The lid of a steam vessel hangs from a beam that swings level about this post. When the lid is tight, the beam pulls the post upward.

Heights are from the post's seat on the vessel's lug:
- Lug: 20.5 mm hole, 18 mm thick at the seat, spot face 38 across; M20 × 1.5 nut, 18 high, below.
- Deck seal: a silicone lip with a 34.8 mm bore grips the post between heights 1 and 9.
- Beam: two bronze bushes, 25 bore, flanges 39 across; flange faces at 74 and 117. It needs about 0.5 mm of end float.
- Above: a 3 mm washer and another M20 × 1.5 nut, 18 high. The cover's ceiling is at 142.
- Open stop: a 10 × 40 spring pin across the post at 65.5.
- Pull: 13 kN in the pressure test, half of the lid's 26 kN; a second post at the beam's other end takes the rest. The open lid weighs 17 kg, centred 195 mm out.
- Steam, spills, ethanol; 600 a year.

All the working faces are round and share one axis, so the post is turned in one piece from 42CrMo4. The M20 threads are the thinnest places: 13 000 / 272 = 48 MPa. The open lid bends the journal with 17 × 9.81 × 195 = 32 500 N mm, about 21 MPa.

The lower body is 36 mm across. That gives the seal its 0.6 mm squeeze all round and makes a broad shoulder on the lug, so the clamped joint resists tilting. It ends at 73.5, half a millimetre below the bush flange, which provides the float.

The journal is 24.94 mm for the 25 mm bushes and runs to 117, where the washer stops on its shoulder. The nut can then be fully tightened without pinching the beam. The thread ends at 140, under the cover. A 10 mm cross hole holds the stop pin. Chrome plating resists wear and spills.

The model, in FreeCAD:

```python
"""Pivot post."""

import FreeCAD as App
import Part
from FreeCAD import Vector

DECK_Z = 775
DECK_T = 1.5
LUG_T = 20
SPOT_H = 1
DECK_AIR = 5
LUG_Z = DECK_Z - DECK_T - DECK_AIR - LUG_T
POST_R = 18
POST_Z = LUG_Z + LUG_T - SPOT_H
BEAM_Z = 845
BEAM_END = 881
END_FLOAT = 0.5
STOP_D = 10
STOP_Z = 833
X = Vector(1, 0, 0)
Z = Vector(0, 0, 1)


def turned(profile):
    """An outline of (radius, z), revolved."""
    points = [Vector(r, 0, z) for r, z in profile]
    face = Part.Face(Part.makePolygon(points + points[:1]))
    return face.revolve(Vector(0, 0, 0), Z, 360)


STUB = [(0, -42), (9, -42), (10, -41), (10, 0), (POST_R - 0.5, 0), (POST_R, 0.5)]  # M20 x 1.5
BUSH_FLANGE = 3.5
HEAD_Z = BEAM_END - POST_Z
COLLAR_Z, JOURNAL_Z = BEAM_Z - POST_Z - BUSH_FLANGE - END_FLOAT, HEAD_Z + BUSH_FLANGE
PIVOT_POST = STUB + [(POST_R, COLLAR_Z), (12.47, COLLAR_Z), (12.47, JOURNAL_Z), (10, JOURNAL_Z), (10, JOURNAL_Z + 22), (9, JOURNAL_Z + 23), (0, JOURNAL_Z + 23)]

post = turned(PIVOT_POST)
stop_hole = Part.makeCylinder(STOP_D / 2, 2 * POST_R + 2, Vector(-POST_R - 1, 0, STOP_Z - POST_Z), X)

result = post.cut(stop_hole)
Part.show(result)
```
